- Needed: 300 a year, one for each welding positioner. It is the middle shaft of the gearbox, between a ring gear that drives it and the wheel on the spindle.
- Datum: z = 0 at the gearbox's mid-plane.
- Bearings: two 61902 (15 x 28 x 7), inner faces at z ±22.
- Ring gear: bore 17, from z −18 to −4, with a 5 x 5 x 12 key; a loose 4 mm spacer fills the gap to the lower bearing.
- Wheel: 48 teeth, module 1.5, helix 19.1 degrees right-hand, shift −0.2, z 1 to 19, axis 50 mm away; ratio 48:15.
- Fitting: the shaft goes in from above, through the 28 mm bearing bore and then the ring gear.
- Load: 6.9 N m at most, both ways, to 190 rpm.
- Runs in semi-fluid grease.

The way in decides this shaft: whatever is on it must pass a 28 mm bore. So the 15-tooth pinion is cut from the shaft itself, 27.4 mm over its tips, and the ring gear is slipped on inside the box.

I turn it from 16MnCr5, mill the keyway, hob the teeth, case-harden it and grind the seats in one holding. At 6.9 N m the teeth carry 6.9 / 0.0119 = 580 N, light for hardened flanks. A shift of +0.2 thickens their roots and pairs with the wheel's −0.2 at 50 mm centres. The pinion runs from z 0 to 20, a millimetre past the wheel at both ends.

Next to the teeth the neck is 20 mm, below their 20.7 mm root, so the hob runs free. Its lower end, at z −4, is the stop for the ring gear; its upper end stops the bearing. The ring's seat is 16.97 mm for a slip fit. It ends 0.5 mm short of the lower bearing, so that the bearing clamps the spacer and not the shaft.

CAD program (FreeCAD, mm):

```python
"""Countershaft. Carries the ring gear; the helical pinion is cut on it."""

import math
import FreeCAD as App
import Part
from FreeCAD import Vector

LEAD_IN = 0.5  # chamfer on the shaft's ends and shoulders
COUNTER_X, COUNTER_Y = 48, -14
COUNTER_D = 15
COUNTER_BEARING_W = 7
COUNTER_BEARING_Z = 22
JOURNAL_TIGHT = 0.012
PRESSURE_ANGLE = 20
HELICAL_BACKLASH = 0.12
RING_BORE = 17
RING_HUB_TOP = -4
SLIP = 0.03
HELICAL_MODULE, PINION_TEETH, WHEEL_TEETH, PROFILE_SHIFT = 1.5, 15, 48, 0.2
CENTRES = math.hypot(COUNTER_X, COUNTER_Y)
HELIX = math.degrees(math.acos(HELICAL_MODULE * (PINION_TEETH + WHEEL_TEETH) / 2 / CENTRES))
PINION_TIP_D, PINION_FROM, PINION_TO, COUNTER_NECK_D = 27.4, 0, 20, 20
KEY_5 = (5, 5, 3, 2.3)
RING_KEY_L = 12
RING_KEY_Z = -11


def polar(radius, degrees):
    return Vector(radius * math.cos(math.radians(degrees)), radius * math.sin(math.radians(degrees)), 0)


def stepped(start, *steps, lead_in=LEAD_IN):
    """(r, z) along a shaft from z = start; each step is (diameter, z of its end). Corners that stand out are chamfered."""
    points = []
    for k, (d, end) in enumerate(steps):
        for z, other, along in ((start, k - 1, 1), (end, k + 1, -1)):
            rise = (d - steps[other][0]) / 2 if 0 <= other < len(steps) else math.inf
            points += [(d / 2 - lead_in, z), (d / 2, z + along * lead_in)][::along] if rise > lead_in else [(d / 2, z)]
        start = end
    return points


def half_section(outside):
    """What a turned piece is revolved from; the list of (r, z) runs upward."""
    points = [(0, outside[0][1])] + outside + [(0, outside[-1][1])]
    corners = [Vector(r, 0, z) for r, z in points]
    return Part.Face(Part.makePolygon(corners + corners[:1]))


def key_seat(key, length, shaft_d, z):
    """Outline of a keyway on its floor, at the shaft's -x side."""
    x, r = key[2] - shaft_d / 2, key[0] / 2
    low, high = z - length / 2 + r, z + length / 2 - r
    a, b, c, d = Vector(x, -r, low), Vector(x, -r, high), Vector(x, r, high), Vector(x, r, low)
    edges = [
        Part.LineSegment(a, b).toShape(),
        Part.Arc(b, Vector(x, 0, high + r), c).toShape(),
        Part.LineSegment(c, d).toShape(),
        Part.Arc(d, Vector(x, 0, low - r), a).toShape(),
    ]
    return Part.Face(Part.Wire(edges))


def involute(angle):
    return math.tan(angle) - angle


def pitch_radius(module, teeth, helix):
    return module * teeth / 2 / math.cos(math.radians(helix))


def half_tooth(r, module, teeth, helix=0, shift=0, thinning=0, pressure=PRESSURE_ANGLE):
    """Half the angle (radians) that an involute tooth takes up at radius r."""
    normal = math.radians(pressure)
    across = math.atan(math.tan(normal) / math.cos(math.radians(helix)))
    base = pitch_radius(module, teeth, helix) * math.cos(across)
    return (math.pi / 2 + 2 * shift * math.tan(normal) - thinning / module) / teeth + involute(across) - involute(math.acos(min(1, base / r)))


def twist(module, teeth, helix):
    """Degrees that a helical tooth turns in a millimetre."""
    return math.degrees(math.tan(math.radians(helix)) / pitch_radius(module, teeth, helix))


def helical_teeth(module, teeth, helix, shift, backlash, tip_d, z0, z1):
    """A solid helical gear; one tooth lies on +x at half its width."""
    root, tip = pitch_radius(module, teeth, helix) + (shift - 1.25) * module, tip_d / 2
    flank = [(r, math.degrees(half_tooth(r, module, teeth, helix, shift, backlash / 2))) for r in (root + (tip - root) * k / 5 for k in range(6))]
    height = z1 - z0
    turn, step = twist(module, teeth, helix) * height, 360 / teeth
    edges = []
    for middle in (k * step - turn / 2 for k in range(teeth)):
        rising = [polar(r, middle - a) for r, a in flank]
        falling = [polar(r, middle + a) for r, a in reversed(flank)]
        for points in (rising, falling):
            curve = Part.BSplineCurve()
            curve.interpolate(points)
            edges.append(curve.toShape())
            if points is rising:
                edges.append(Part.Arc(rising[-1], polar(tip, middle), falling[0]).toShape())
        edges.append(Part.Arc(falling[-1], polar(root, middle + step / 2), polar(root, middle + step - flank[0][1])).toShape())

    # the section runs up the axis and turns with the helix
    spine = Part.Wire([Part.makeLine(Vector(0, 0, 0), Vector(0, 0, height))])
    guide = Part.Wire(Part.makeHelix(360 / abs(turn) * height, height, 1, 0, turn < 0))
    pipe = Part.BRepOffsetAPI.MakePipeShell(spine)
    pipe.setAuxiliarySpine(guide, True, 0)
    pipe.add(Part.Wire(edges))
    pipe.build()
    pipe.makeSolid()
    return pipe.shape().translated(Vector(0, 0, z0))


COUNTER_END = COUNTER_BEARING_Z + COUNTER_BEARING_W
COUNTER_STEPS = ((COUNTER_D + JOURNAL_TIGHT, LEAD_IN - COUNTER_BEARING_Z), (RING_BORE - SLIP, RING_HUB_TOP), (COUNTER_NECK_D, COUNTER_BEARING_Z), (COUNTER_D + JOURNAL_TIGHT, COUNTER_END))

shaft = half_section(stepped(-COUNTER_END, *COUNTER_STEPS)).revolve(Vector(0, 0, 0), Vector(0, 0, 1), 360)
shaft = shaft.fuse(helical_teeth(HELICAL_MODULE, PINION_TEETH, -HELIX, PROFILE_SHIFT, HELICAL_BACKLASH, PINION_TIP_D, PINION_FROM, PINION_TO))
shaft = shaft.cut(key_seat(KEY_5, RING_KEY_L, RING_BORE, RING_KEY_Z).extrude(Vector(-KEY_5[1], 0, 0)))

result = shaft
Part.show(result)
```
